We need the floor and two side walls of the junction box behind a robot's pedestal. Datum: the robot's upright axis at floor level, x forward.

- The pedestal's foot offers a seat at height 48 with two M8 threads at x −122, y ±78.
- The box runs from x −350 to −242 and up to 169. A frame and a hood, 212 wide, are welded in between the walls; the hood's front slopes back at 45° over the top 44.
- In the +y wall, a lid 86 by 78, centred at x −299, height 99, takes four M4 at 72 by 66. What it carries inside is 53 by 51 and must pass.
- Earthing: an M5 clinch nut with a 6.4 shank at x −280, y 80, and an M5 screw at x −205, y 76.

The closed box with its plugs weighs up to 10 kg, centred at x −300. Coolant splashes it. 300 a year.

The box hangs behind its screws, so floor and mounting tongue are one piece, with no joint in the load path. I laser-cut it from 4 mm S235 and bend up the two sides at an inner radius of 4.

At the M8 holes 10 kg gives 98 N × 178 mm = 17.5 N m. On a section 182 wide and 4 thick that is 36 MPa, so the tongue needs no ribs. Four millimetres also holds the M4 and M5 threads directly, with five turns or more.

The tongue is 200 wide against the box's 220. Its edges thus lie 2 mm inside the start of the bends, and the cut does not run into them.

The side walls follow the hood's 45° slope, so its edges can be welded along them. The lid's window is 58 square, which passes the 53 by 51 load and leaves a rim for the lid's seal and its four threads.

The part in CadQuery (millimetres):

```python
"""Box tray."""

import cadquery as cq

FOOT_HEIGHT = 48
TRAY_BOLTS = [(-122, -78), (-122, 78)]
TRAY_BOLT_CLEAR = 9
BOX_SHEET = 4
BOX_BACK, BOX_FRONT, BOX_TOP, BOX_HALF, BOX_CHAMFER, TRAY_END = -350, -242, 169, 110, 44, -108
TRAY_HALF = BOX_HALF - 2 * BOX_SHEET - 2
HATCH_AT = (-299, 99)
HATCH_WINDOW = 58
HATCH_BOLTS = [(36, 33), (-36, 33), (-36, -33), (36, -33)]
BOX_SIDE = [
    (BOX_BACK, FOOT_HEIGHT),
    (BOX_FRONT, FOOT_HEIGHT),
    (BOX_FRONT, BOX_TOP - BOX_CHAMFER),
    (BOX_FRONT - BOX_CHAMFER, BOX_TOP),
    (BOX_BACK, BOX_TOP),
]
BOX_FLOOR = FOOT_HEIGHT + BOX_SHEET
CLINCH_SHANK = 6.4
TRAY_EARTH = (-280, 80)
TONGUE_EARTH = (-205, 76)

t, low, inner = BOX_SHEET, FOOT_HEIGHT, BOX_HALF - BOX_SHEET

# Bent sheet: floor and two side walls
channel = (
    cq.Workplane("XY", origin=(BOX_BACK, 0, BOX_FLOOR))
    .box(BOX_FRONT - BOX_BACK, 2 * inner, BOX_TOP - BOX_FLOOR, centered=(False, True, False))
    .edges("|X and <Z")
    .fillet(t)
)
tray = (
    cq.Workplane("XZ", origin=(0, BOX_HALF, 0))
    .polyline(BOX_SIDE)
    .close()
    .extrude(2 * BOX_HALF)
    .faces(">(1,0,1)")
    .edges("|Y")
    .fillet(4)
    .edges("|X and <Z")
    .fillet(2 * t)
    .cut(channel)
)

# Tongue
tongue = (
    cq.Workplane("XY", origin=(BOX_BACK, 0, low))
    .box(TRAY_END - BOX_BACK, 2 * TRAY_HALF, t, centered=(False, True, False))
    .edges("|Z and >X")
    .fillet(10)
)
tray = tray.union(tongue)

# Tray screws, earth nut and earth thread
floor = cq.Workplane("XY", origin=(0, 0, low))
tray = (
    tray
    .cut(floor.pushPoints(TRAY_BOLTS).circle(TRAY_BOLT_CLEAR / 2).extrude(t))
    .cut(floor.pushPoints([TRAY_EARTH]).circle(CLINCH_SHANK / 2).extrude(t))
    .cut(floor.pushPoints([TONGUE_EARTH]).circle(5 / 2).extrude(t))
)

# Hatch window and its threads, through one side wall
hatch = cq.Workplane("XZ", origin=(HATCH_AT[0], BOX_HALF, HATCH_AT[1]))
window = hatch.rect(HATCH_WINDOW, HATCH_WINDOW).extrude(t).edges("|Y").fillet(3)
tray = tray.cut(window).cut(hatch.pushPoints(HATCH_BOLTS).circle(4 / 2).extrude(t))

result = tray
```
